This part closes one side of a drone's body, between two round ducts, and ties both ducts to the body. Datum: the craft's centre, y outward, z up from the ground.

- Floor: top face at z 24.5. Deck: underside at z 82. Both have 3.2 mm holes at x ±31, y 201. The deck comes off at every service; the floor stays on.
- Ducts: upright cylinders of radius 159.95 about x ±208, y 208. From z 70 up, a band on each stands out to radius 161.2 and must not be touched.
- From each duct two M3 screws come out square to its wall at x ±48.3, y 199.6, z 31 and 65. They stand out 5 mm.
- Load: up to 190 N of pull on a screw while the craft hangs on a wall.
- Warm air must leave through at least 15 cm² of openings, none wider than 10 mm.
- Stay inside y 210.
- 50 a year.

The part needs curved seats, bosses facing four ways and a grille, and only 50 are made a year. I print it in PA12 powder, which needs no tool.

It is a channel: a 1.4 mm wall with its outer face at y 206, and 1.4 mm flanges 11 mm deep under the deck and on the floor. The flanges stiffen the wall and reach the bolt lines. Its ends are cut to the ducts' radius, so they bear on the duct walls. Above z 69.5 they step back to radius 161.7, 0.5 mm clear of the band.

Each duct screw enters a boss with a 4 mm hole for a brass insert, because a steady pull of up to 190 N could make a thread cut in nylon creep. The deck's bosses take inserts too, since those screws are undone often. The floor's have 2.3 mm pilots for thread-forming screws.

Seven upright slots, 40 × 7.5 mm at 10 mm pitch, open about 20 cm² between the upper and lower bosses.

The model, in FreeCAD:

```python
"""Side bulkhead."""

import math
import FreeCAD as App
import Part
from FreeCAD import Vector

INSERT_D, INSERT_L = 4, 4  # brass heat-set insert M3
PILOT = 2.3  # for 2.9 thread-forming screws
BOSS_D, BOSS_H = 8, 10
WALL = 1.4  # of printed pieces
BOND = 0.1
ROTOR_XY = 208  # rotor axes from the middle, both ways
DUCT_R = 160
DUCT_H = 124
SKIRT_R = DUCT_R - BOND  # outside of the duct's wall
RING_Z = 70
RING_H = 12
RING_TOP = RING_Z + RING_H
RIM_H = 24
MOUNT_ANGLE = 42  # the duct is bolted at 0 and at this angle to each side
MOUNT_ZS = (31, 65)
BODY_GAP_R = 161.7
FLOOR_TOP, DECK_Z = 24.5, RING_TOP
PAD_R = SKIRT_R + 0.05  # where brackets bear on the duct's wall
BULKHEAD_Y, BULKHEAD_W, BULKHEAD_FLANGE, BULKHEAD_BOLT = 206, 110, 11, (31, 201)
SIDE_VENT, SIDE_VENT_PITCH, SIDE_VENTS = (40, 7.5), 10, 7
SIDES = (1, -1)


def radial(angle, r, z):
    """A place on a duct's wall, its Z along the radius."""
    turn = App.Placement(Vector(0, 0, 0), App.Rotation(Vector(0, 0, 1), angle))
    return turn * App.Placement(Vector(r, 0, z), App.Rotation(Vector(0, 1, 0), 90))


def heading(a, b):
    return math.degrees(math.atan2(b[1] - a[1], b[0] - a[0]))


ROTORS = [(ROTOR_XY, -ROTOR_XY), (-ROTOR_XY, -ROTOR_XY), (-ROTOR_XY, ROTOR_XY), (ROTOR_XY, ROTOR_XY)]
DUCTS = [App.Placement(Vector(*at, 0), App.Rotation(Vector(0, 0, 1), heading(at, (0, 0)))) for at in ROTORS]


def duct_room():
    """What a duct takes up, as the brackets see it: they bear on its wall from z 24.5 to 69.5, and stand clear of it above and below."""
    low, high = RIM_H + 0.5, RING_Z - 0.5
    below = Part.makeCylinder(BODY_GAP_R, low)
    bearing = Part.makeCylinder(PAD_R, high - low, Vector(0, 0, low))
    above = Part.makeCylinder(BODY_GAP_R, DUCT_H - high, Vector(0, 0, high))
    return below.multiFuse([bearing, above]).removeSplitter()


def frame_boss():
    """The two bosses on one bolt line: a pilot hole toward the floor, a seat for an insert toward the deck. Gives them and their holes."""
    floor = Vector(0, 0, FLOOR_TOP)
    seat_h = INSERT_L + 2.5
    seat = Vector(0, 0, DECK_Z - seat_h)
    bosses = [
        Part.makeCylinder(BOSS_D / 2, BOSS_H + 1, floor),
        Part.makeCylinder(BOSS_D / 2, seat_h, seat),
    ]
    holes = [
        Part.makeCylinder(PILOT / 2, BOSS_H + 1, floor),
        Part.makeCylinder(INSERT_D / 2, seat_h, seat),
    ]
    return bosses, holes


def bulkhead(bolt_x=BULKHEAD_BOLT[0]):
    """The wall that closes the body's arm on +Y, and is bolted to the duct at each side."""
    bosses, holes = frame_boss()
    mounts = [duct * radial(s * MOUNT_ANGLE, PAD_R - 1, z) for duct, s in ((DUCTS[2], 1), (DUCTS[3], -1)) for z in MOUNT_ZS]
    bolts = [Vector(s * bolt_x, BULKHEAD_BOLT[1], 0) for s in SIDES]

    wall = Part.makeBox(BULKHEAD_W, BULKHEAD_FLANGE, DECK_Z - FLOOR_TOP,
                        Vector(-BULKHEAD_W / 2, BULKHEAD_Y - BULKHEAD_FLANGE, FLOOR_TOP))
    wall = wall.cut(Part.makeBox(BULKHEAD_W, BULKHEAD_FLANGE, DECK_Z - FLOOR_TOP - 2 * WALL,
                                 Vector(-BULKHEAD_W / 2, BULKHEAD_Y - WALL - BULKHEAD_FLANGE, FLOOR_TOP + WALL)))

    block = Part.makeBox(BOSS_D, BOSS_D + 2.5, BOSS_H, Vector(-BOSS_D / 2, -(BOSS_D + 2.5) / 2, 0))
    blocks = [block.transformed(m.toMatrix()) for m in mounts]
    wall = wall.multiFuse(blocks + [b.translated(at) for at in bolts for b in bosses]).removeSplitter()

    pocket = Part.makeCylinder(INSERT_D / 2, BOSS_H - 1.5)
    pockets = [pocket.transformed(m.toMatrix()) for m in mounts]
    wall = wall.cut([h.translated(at) for at in bolts for h in holes] + pockets)

    room = duct_room()
    for at in ROTORS[2:]:
        wall = wall.cut(room.translated(Vector(*at, 0)))
    return wall.removeSplitter()


def side_vent(x, z):
    """An upright slot through the wall, centred at x and z."""
    length, width = SIDE_VENT
    r = width / 2
    h = length / 2 - r

    def point(dx, dz):
        return Vector(x + dx, BULKHEAD_Y, z + dz)

    outline = Part.Wire([
        Part.makeLine(point(r, -h), point(r, h)),
        Part.Arc(point(r, h), point(0, h + r), point(-r, h)).toShape(),
        Part.makeLine(point(-r, h), point(-r, -h)),
        Part.Arc(point(-r, -h), point(0, -h - r), point(r, -h)).toShape(),
    ])
    return Part.Face(outline).extrude(Vector(0, -WALL, 0))


vent_z = (FLOOR_TOP + DECK_Z) / 2 + 2
vents = [side_vent((i - (SIDE_VENTS - 1) / 2) * SIDE_VENT_PITCH, vent_z) for i in range(SIDE_VENTS)]
side = bulkhead().cut(vents).removeSplitter()

result = side
Part.show(result)
```
